- The last wheel of a clock's going train. It drives the escapement, and starts and stops five times a second.
- Distances run forward from the rear plate's inner face.
- Its arbor has a 3.02 mm press seat from 0.1 to 2.3, ending against a pinion 4.9 mm across.
- It meshes with a bought escape pinion: 8 leaves, module 0.3, 20°, shift +0.4, centres 12.45 mm apart, leaves from 0 to 3.1.
- The escape pinion must turn 9.375 times for each turn of the wheel.
- Torque at the arbor is 0.33 N mm at most.
- Sixty a year, cut on standard involute hobs.

Eight leaves times 9.375 gives 75 teeth. At module 0.3 the plain centre distance is 0.3 × 83 / 2 = 12.45 mm, exactly what is given, so the wheel takes a shift of −0.4 against the pinion's +0.4. It comes out 22.9 mm across the tips.

The teeth carry only 0.33 / 11.25 = 0.03 N, so strength doesn't set the thickness. Inertia matters more, as the escapement has to get the wheel moving at every beat. It is 1 mm thick and weighs about 2.0 g. Pressed up against its pinion it lies from 1.3 to 2.3, well inside the escape pinion's length, so end play can't take it out of mesh.

C260 brass sheet is blanked, bored 3 mm and hobbed. A solid disc has about 40% more inertia than a spoked one, and the escapement would have to start all of it at every beat. So four windows are cut between circles of 9 and 17.5 mm, with 2 mm spokes between them and corners of 0.8 mm radius. That takes off 1.2 g and leaves about 2.0 g.

CAD program (CadQuery, mm):

```python
"""Fourth wheel. Its back is on z = 0, which lies 1.3 mm in front of the rear plate's inner face."""

from math import acos, cos, pi, radians, sin, tan
import cadquery as cq


def polar(r, angle):
    return (r * cos(angle), r * sin(angle))


SEAT = 3
SHIFT, BACKLASH = 0.4, 0.04
FOURTH_WHEEL = (0.3, 75, -SHIFT)
HUB_D, RIM_BORE, SPOKE_W, CORNER_R = 9, 17.5, 2, 0.8  # the windows lie between hub and rim


def gear(module, teeth, shift, thickness):
    """Involute teeth of 20 degrees, the first on +X."""
    pressure, tip = radians(20), module * (teeth + 2 + 2 * shift) / 2
    base, root = module * teeth / 2 * cos(pressure), module * (teeth / 2 + shift - 1.25)
    half = (pi / 2 + 2 * shift * tan(pressure) - BACKLASH / module) / teeth + tan(pressure) - pressure
    middle = (root + tip) / 2
    a_root, a_middle, a_tip = [half - tan(acos(base / r)) + acos(base / r) for r in (root, middle, tip)]

    outline = cq.Workplane("XY").moveTo(*polar(root, -a_root))
    for k in range(teeth):
        a = 2 * pi * k / teeth
        if k > 0:
            outline = outline.lineTo(*polar(root, a - a_root))
        outline = (
            outline
            .threePointArc(polar(middle, a - a_middle), polar(tip, a - a_tip))
            .threePointArc(polar(tip, a), polar(tip, a + a_tip))
            .threePointArc(polar(middle, a + a_middle), polar(root, a + a_root))
        )
    return outline.close().extrude(thickness)


def windows(thickness):
    """Four windows with spokes between them, to save inertia."""
    ring = cq.Workplane("XY").circle(RIM_BORE / 2).circle(HUB_D / 2).extrude(thickness)
    for size in ((2 * RIM_BORE, SPOKE_W), (SPOKE_W, 2 * RIM_BORE)):
        ring = ring.cut(cq.Workplane("XY").rect(*size).extrude(thickness))
    return ring.edges("|Z").fillet(CORNER_R)


THIN_T = 1  # the wheel's thickness

result = (
    gear(*FOURTH_WHEEL, THIN_T)
    .faces(">Z")
    .workplane(origin=(0, 0, 0))
    .hole(SEAT)
    .cut(windows(THIN_T))
)
```
